- Joins the two long rails of a welded machine base at their ends. One piece closes the front of the drive bay, one the rear.
- x runs from the bay's left face, z from the floor.
- Rails: 80 wide, 140 high, z 110 to 250, axes at x 40 and 292. They butt square against the side of this part.
- Legs: 80 x 80, welded under it at x 40 and 292 in front, at x 102 and 292 at the rear.
- On top, at z 250, the gearbox's bed plate laps the front piece by 40 mm and a motor bearer laps the rear one by 25 mm. Both also lie on the rails.
- A 3 mm cap closes each end. The caps end flush with the rails' outer faces, at x 0 and 332, as a guard wall stands against the left one.
- Load: half of the drive and of what hangs on it, about 720 kg (estimate), 3.5 kN, through the two rails.
- 240 a year, in a dry hall.

Two rails have to be tied together, with plates lying across rail and end piece alike, so the tops must be level. I take 80 x 140 x 6 tube in S235, the same outside section as the rails. Top and bottom are then flush, and each rail can be welded round its full height.

Strength does not set the size. At the rear, one leg stands 62 mm beside its rail. Half of 3.5 kN on that lever, over a section modulus of about 85,000 mm³, gives about 1.3 MPa.

The length is 326 mm: 332 less two caps of 3 mm. It is a plain square cut without holes, because rails, legs and caps are all welded on. So one piece serves at the front and the rear, although the legs stand at different places.

The part in CadQuery (millimetres):

```python
"""Drive end tube.

The origin is on the tube's axis at its left end: 3 mm from the bay's left face and 180 mm above the floor.
DRIVE_X gives the bay's two faces, counted from the right one.
"""

import cadquery as cq

RAIL_W, RAIL_H, RAIL_WALL, CAP_T = 80, 140, 6, 3
DRIVE_X = (-332, 0)


def box_tube(width, height, wall, length):
    outer = cq.Workplane("YZ").rect(width, height).extrude(length).edges("|X").fillet(2 * wall)
    inner = (
        cq.Workplane("YZ")
        .rect(width - 2 * wall, height - 2 * wall)
        .extrude(length)
        .edges("|X")
        .fillet(wall)
    )
    return outer.cut(inner)


def make_frame_tube(length):
    """The tube, cut square to this length."""
    return box_tube(RAIL_W, RAIL_H, RAIL_WALL, length)


result = make_frame_tube(-DRIVE_X[0] - 2 * CAP_T)
```
